A motor and worm gearbox, 21.5 kg together, must stand above a conveyor's bed while work passes below. Design the bridge that holds them, 150 a year.

Datum is the bed's highest point, on the machine's centre line.

- Mounts: one on each side, outer faces 155.6 from the centre. Each has two tapped M10 holes 165 apart, 130 below the datum; their middle is 14 behind it. Each mount's lower edge is 19 below its holes.
- Gearbox: four M8 screws from below, on 106 lengthwise by 70 across. Its middle is 89 to one side and 15 ahead. A 6 mm plate under it rests 85 above the datum. It must shift 21 back and 5 ahead to tension a chain.
- Bed: 279.4 wide. Keep 65 free above it.

In a jam the chain, 199 to the gearbox's side and 143 up, pulls 1.73 kN down and 1 kN forward. Magnets pass under the bed, and chips mustn't cling to the bridge.

The bridge must clear the bed, hold the gearbox while it is shifted, and carry a chain pull that acts outside its own legs.

One sheet, laser cut and bent twice, does it without a welded corner. I choose stainless 304, 5 thick: it isn't magnetic, so the bars beneath don't make chips cling to it. The top is at 85, which leaves 80 above the bed, and about 73 under the gearbox's screw heads. The legs are 234 high and end level with the mounts.

The gearbox's four slots are 9 wide with 26 between end centres, exactly its 21 + 5 of shift. At 210 long, the top keeps 13 beyond the foremost slot.

The far leg takes about 2.1 kN, 34 from the nearest row of slots: 72 N m. Across the 140 of metal left between them, the bending stress is 72,000 / 583 = 124 MPa, against a yield near 200. The forward pull adds to it at the front: to be tested.

The model, in build123d:

```python
"""Saddle. Its origin is the middle of its top face, 85 above the brief's datum and 14 behind it; x points ahead, y to the gearbox's side, z up.
The constants that end in _X or _Z, and SADDLE_TOP, count from the conveyor's tail edge and from the floor."""

from math import acos, asin, atan2, copysign, cos, degrees, dist, pi, radians, sin, tan
from build123d import *

SIDES = NEAR, FAR = -1, 1
INFEED_Z, CROWN_Z, LIP_Z = 140, 1283, 978
TAIL_WALL_X, INFEED_L = 25, 394
INCLINE, DROOP, UNDERCUT = 60, 27, 18.5  # degrees: the rise, the fall past the crown, the lip's lean
LOWER_R, UPPER_R, NOSE_R = 457, 508, 101.6
NOSE_FLAT = 4  # between the two rolled radii
BODY_W = 235
HUB_D = 46
HUB_L = 32
SADDLE_X, SADDLE_L, SADDLE_TOP, SADDLE_H, SADDLE_T = 1622, 210, 1368, 234, 5
SADDLE_BAR = 38.1
SADDLE_BOLTS = 165
SADDLE_HOLE = 11
REDUCER_SHIFTS = (-21, 5)  # in its slots: they change the chain's centres by 13.7, enough for 2% of chain wear or for a pair of links
SADDLE_SLOT = (REDUCER_SHIFTS[1] - REDUCER_SHIFTS[0], 9)
SHIM = (164, 130, 6)
REDUCER_Y = 89
REDUCER_FEET = (106, 70)
OUTPUT_H = 52.3
OUTPUT_D = 22.225
DRIVE_PITCH = 12.7
DRIVE_ROLLER_D = 7.92
DRIVE_TOOTH_W = 7.2
DRIVE_TOOTH_H = 3.6
DRIVE_LINKS = 78
PINION_TEETH = 17
WHEEL_TEETH = 32
LIMITER_HUB_D = 44


class Route:
    """A line of straights and arcs in the side view. A leg is a length, or (radius, degrees turned to the left)."""

    def __init__(self, *legs, start=(0, 0, 0)):
        self.start, self.legs, self.marks = start, legs, [0]
        for leg in legs:
            self.marks.append(self.marks[-1] + (leg[0] * radians(abs(leg[1])) if isinstance(leg, tuple) else leg))
        self.length = self.marks[-1]

    def pose(self, s, rise=0):
        """x, z and heading at s along the line, rise to its left."""
        x, z, heading = self.start
        a = radians(heading)
        for leg, s0, s1 in zip(self.legs, self.marks, self.marks[1:]):
            run = min(s, s1) - s0
            if run <= 0:
                break
            if isinstance(leg, tuple):
                r = copysign(leg[0], leg[1])
                x, z, a = x + r * (sin(a + run / r) - sin(a)), z - r * (cos(a + run / r) - cos(a)), a + run / r
            else:
                x, z = x + run * cos(a), z + run * sin(a)
        return x - rise * sin(a), z + rise * cos(a), degrees(a)

    def point(self, s, rise=0):
        return self.pose(s, rise)[:2]

    def seat(self, s, y=0, rise=0):
        """A place on the line: x along it, z to its left."""
        x, z, heading = self.pose(s, rise)
        return Pos(x, y, z) * Rot(0, -heading, 0)

    def spans(self, s0, s1):
        return [(leg, max(a, s0), min(b, s1)) for leg, a, b in zip(self.legs, self.marks, self.marks[1:]) if min(b, s1) - max(a, s0) > 1e-6]

    def stretch(self, s0, s1):
        """The part from s0 to s1, starting at the origin along x."""
        return Route(*[(leg[0], copysign(degrees((b - a) / leg[0]), leg[1])) if isinstance(leg, tuple) else b - a for leg, a, b in self.spans(s0, s1)])

    def edges(self, s0, s1, rise):
        return [Edge.make_three_point_arc(*(self.point(s, rise) for s in (a, (a + b) / 2, b))) if isinstance(leg, tuple)
                else Edge.make_line(self.point(a, rise), self.point(b, rise)) for leg, a, b in self.spans(s0, s1)]

    def band(self, low, high):
        """The section of a sheet that follows the line between two rises."""
        ends = [Edge.make_line(self.point(s, low), self.point(s, high)) for s in (0, self.length)]
        return Face(Wire(self.edges(0, self.length, low) + self.edges(0, self.length, high) + ends))

    def pins(self, first, pitch, count):
        """Where the pins of a chain lie on a closed line, each one pitch from the last."""
        found = [first]
        for _ in range(count):
            last, s = self.point(found[-1] % self.length), found[-1] + pitch
            for _ in range(6):
                s += pitch - dist(last, self.point(s % self.length))
            found.append(s)
        return found


def folded(corners, t):
    """The middle line of a sheet t thick, bent at each corner to an inside radius of t."""
    headings = [degrees(atan2(b[1] - a[1], b[0] - a[0])) for a, b in zip(corners, corners[1:])]
    turns = [(b - a + 180) % 360 - 180 for a, b in zip(headings, headings[1:])]
    setbacks = [0, *(1.5 * t * tan(radians(abs(turn)) / 2) for turn in turns), 0]
    legs = []
    for k in range(len(headings)):
        legs += [dist(corners[k], corners[k + 1]) - setbacks[k] - setbacks[k + 1], *((1.5 * t, turn) for turn in turns[k:k + 1])]
    return Route(*legs, start=(*corners[0], headings[0]))


class Sprocket:
    """The sizes of a sprocket whose rim lies about z = 0. Its teeth stand height above the pins' chord; a hub stands toward +z, hub_l long with the rim."""

    def __init__(self, pitch, roller, teeth, width, height, bore, hub_d=0, hub_l=0):
        self.teeth, self.width, self.bore, self.hub_d, self.ends = teeth, width, bore, hub_d, (-width / 2, (hub_l or width) - width / 2)
        self.pitch_r = pitch / 2 / sin(pi / teeth)
        self.tip_d = round(2 * (self.pitch_r * cos(pi / teeth) + height))
        self.taper_d, self.taper = self.tip_d - 2 * height, width / 8
        # Tooth gaps to ISO 606
        self.seat_r, self.seat_angle, self.flank_r = 0.505 * roller + 0.1, 140 - 90 / teeth, 0.12 * roller * (teeth + 2)

    def gap(self):
        """The three arcs of the gap on +x, three points each, from its -y side: a flank that starts 1 outside the tips, the roller's seat, the other flank."""
        roller, toward = Vector(self.pitch_r, 0), Vector(-1, 0).rotate(Axis.Z, self.seat_angle / 2)
        foot, centre = roller + toward * self.seat_r, roller + toward * (self.seat_r + self.flank_r)
        start, end = (acos((centre.length ** 2 + self.flank_r ** 2 - r * r) / (2 * centre.length * self.flank_r)) for r in (foot.length, self.tip_d / 2 + 1))
        flank = [centre + (foot - centre).rotate(Axis.Z, degrees(start - end) * part) for part in (1, 0.5, 0)]
        other = [Vector(p.X, -p.Y) for p in reversed(flank)]
        return flank, [foot, roller - (self.seat_r, 0), other[0]], other


def taut(loop, a, b, first, pitch, links):
    """The setting between a and b at which a chain of so many links just closes round loop(setting)."""
    def spare(setting):
        line = loop(setting)
        return line.pins(first, pitch, links)[-1] - first - line.length
    while abs(left := spare(b)) > 1e-4:
        a, b = b, b - left * (b - a) / (left - spare(a))
    return b


SLOPE = radians(INCLINE)
INCLINE_L = (CROWN_Z - INFEED_Z - (LOWER_R + UPPER_R) * (1 - cos(SLOPE))) / sin(SLOPE)
TO_NOSE = Route(TAIL_WALL_X + INFEED_L, (LOWER_R, INCLINE), INCLINE_L, (UPPER_R, -INCLINE - DROOP), NOSE_FLAT,
                (NOSE_R, DROOP - 90 - UNDERCUT), start=(0, INFEED_Z, 0))
BED = Route(*TO_NOSE.legs, (TO_NOSE.point(TO_NOSE.length)[1] - LIP_Z) / cos(radians(UNDERCUT)), start=TO_NOSE.start)
_, CURVE_S, INCLINE_S, NECK_S, _, NOSE_S, FACE_S, LIP_S = BED.marks
HEAD_X, HEAD_Z = BED.point(NOSE_S, -NOSE_R)
WALL_Y = BODY_W / 2
DRIVE_PINION = Sprocket(DRIVE_PITCH, DRIVE_ROLLER_D, PINION_TEETH, DRIVE_TOOTH_W, DRIVE_TOOTH_H, OUTPUT_D, HUB_D, HUB_L)
DRIVE_SPROCKET = Sprocket(DRIVE_PITCH, DRIVE_ROLLER_D, WHEEL_TEETH, DRIVE_TOOTH_W, DRIVE_TOOTH_H, LIMITER_HUB_D)
PINION_R, WHEEL_R = DRIVE_PINION.pitch_r, DRIVE_SPROCKET.pitch_r


def round_two(centres, big, small):
    """The line round two circles, clockwise from the start of a straight."""
    lean = asin((big - small) / centres)
    run = centres * cos(lean)
    return Route(run, (small, 2 * degrees(lean) - 180), run, (big, -2 * degrees(lean) - 180), start=(big * sin(lean), big * cos(lean), -degrees(lean)))


DRIVE_CENTRES = taut(lambda centres: round_two(centres, WHEEL_R, PINION_R), 330, 340, 0, DRIVE_PITCH, DRIVE_LINKS)
REDUCER_Z = SADDLE_TOP + SHIM[2]
OUTPUT_Z = REDUCER_Z + OUTPUT_H
DRIVE_ANGLE = 180 - degrees(asin((OUTPUT_Z - HEAD_Z) / DRIVE_CENTRES))
REDUCER_X = HEAD_X + DRIVE_CENTRES * cos(radians(DRIVE_ANGLE))
SADDLE_Y = WALL_Y + SADDLE_BAR + SADDLE_T
SADDLE_BOLT_Z = SADDLE_TOP - SADDLE_H + SADDLE_BAR / 2
REDUCER_HOLES = [(i * REDUCER_FEET[0] / 2, j * REDUCER_FEET[1] / 2) for i in SIDES for j in SIDES]
SADDLE_SLOTS = [(REDUCER_X + sum(REDUCER_SHIFTS) / 2 - SADDLE_X + x, REDUCER_Y + y) for x, y in REDUCER_HOLES]
SADDLE_LINE = folded([(side * (SADDLE_Y - SADDLE_T / 2), z) for side, z in ((NEAR, -SADDLE_H), (NEAR, -SADDLE_T / 2), (FAR, -SADDLE_T / 2), (FAR, -SADDLE_H))], SADDLE_T)
ALONG_Y = (-90, 0, 0)

with BuildPart() as saddle:
    extrude(Plane.YZ * SADDLE_LINE.band(-SADDLE_T / 2, SADDLE_T / 2), amount=SADDLE_L / 2, both=True)
    with BuildSketch():
        with Locations(*SADDLE_SLOTS):
            SlotCenterToCenter(*SADDLE_SLOT)
    extrude(amount=-SADDLE_T, mode=Mode.SUBTRACT)
    with Locations(*[(way * SADDLE_BOLTS / 2, 0, SADDLE_BOLT_Z - SADDLE_TOP) for way in SIDES]):
        Cylinder(SADDLE_HOLE / 2, 2 * SADDLE_Y, rotation=ALONG_Y, mode=Mode.SUBTRACT)

result = saddle.part
```
